Two of these, set 120 degrees apart, push a microscope's stage ring sideways until it turns about the optical axis; a sprung plunger pushes back with about 20 N. Each works radially in an M4 x 0.5 thread that runs from 40 to 52.5 mm from the optical axis. At mid-setting it meets the ring's 45 degree flank, which slopes outwards going down and lies 37.5 mm from the optical axis at the screw's height. The ring must move 1 mm either way and be held down on its seat as well. Fingers turn the screw without tools. Stage parts sweep past 3.7 mm above its axis out to 54 mm from the optical axis, 8.5 mm above it further out, and lower down beyond 68 mm; they shift with the ring. The yearly need is 400.

The flank allows one screw to do both jobs. A 45 degree point lies along the flank, so pushing inwards also wedges the ring down on its seat. The point ends in a 1 mm flat instead of a sharp tip.

The screw is turned from brass bar and nickel plated, as fingers touch it all the time. One turn moves it 0.5 mm, so the full 2 mm takes four turns and fine setting is easy.

Behind the thread, a 7 mm shank begins 1.5 mm outside the threaded rim at mid-setting. Screwed in by 1 mm, it still has 0.5 mm to go. The shank carries the knurled head clear of the stage's edge. The head is 16.5 mm across, the most that passes under the moving parts, with 0.25 mm to spare. It ends 67 mm from the optical axis, 1 mm short of the lower stage parts. When it is backed out they shift outwards with it.

CAD program (FreeCAD, mm):

```python
"""Centring screw. Its tip is at z = 0, 38 mm from the optical axis at mid-setting, and z runs outwards to the head."""

import math

import FreeCAD as App
import Part
from FreeCAD import Vector

KNURL_DEPTH = 0.3
POINT_FLAT = 0.5

AXIS = Vector(0, 0, 1)


def spin(*corners):
    """A half section (radius, z), revolved."""
    points = [Vector(r, 0, z) for r, z in corners]
    return Part.Face(Part.makePolygon(points + points[:1])).revolve(Vector(), AXIS, 360)


def stud(d, pitch, shoulder, tip):
    """Corners of a male thread, from its relief at the shoulder to its chamfered tip."""
    way, root = math.copysign(1, tip - shoulder), d / 2 - 0.7 * pitch
    relief = shoulder + way * max(1.6 * pitch, 1)
    return [(root, shoulder), (root, relief), (d / 2, relief), (d / 2, tip - way * pitch / 2), (d / 2 - pitch / 2, tip)]


def rim(radius, z0, z1, edge=0.3):
    """Corners of a rim with broken edges."""
    return [(radius - edge, z0), (radius, z0 + edge), (radius, z1 - edge), (radius - edge, z1)]


def knurl(radius, z0, z1):
    """A straight knurl of 1 mm pitch."""
    count = 2 * round(math.pi * radius)
    flutes = []
    for k in range(2 * count):
        r, angle = radius + (-KNURL_DEPTH if k % 2 else 0.15), math.pi * k / count
        flutes.append(Vector(r * math.cos(angle), r * math.sin(angle), z0))
    core = Part.Face(Part.makePolygon(flutes + flutes[:1])).extrude(Vector(0, 0, z1 - z0))
    return Part.makeCylinder(radius + 1, z1 - z0, Vector(0, 0, z0)).cut(core)


def dish(radius, depth, ball, z):
    """A ring-shaped hollow in a knob's face, which leaves a pip."""
    half_width = math.sqrt(depth * (ball - depth))
    start, end = Vector(radius - half_width, 0, z), Vector(radius + half_width, 0, z)
    arc = Part.Arc(start, Vector(radius, 0, z - depth), end).toShape()
    section = Part.Face(Part.Wire([arc, Part.makeLine(end, start)]))
    return section.revolve(Vector(), AXIS, 360)


CENTRING_HUB, CENTRING_DISH = 16, (4.4, 0.7, 12, 29)  # radius, depth, ball, height

top = CENTRING_DISH[3]
body = spin(
    (0, 0),
    (POINT_FLAT, 0),
    (2, 2 - POINT_FLAT),
    *stud(4, 0.5, CENTRING_HUB, 0)[2::-1],
    (3.5, CENTRING_HUB),
    (3.5, top - 5),
    *rim(8.25, top - 5, top, 0.5),
    (0, top),
)
# turned so that the seam falls in a flute and leaves every crest whole
body = body.rotated(Vector(), AXIS, 2.5)
screw = body.cut(knurl(8.25, top - 5, top)).cut(dish(*CENTRING_DISH))

result = screw
Part.show(result)
```
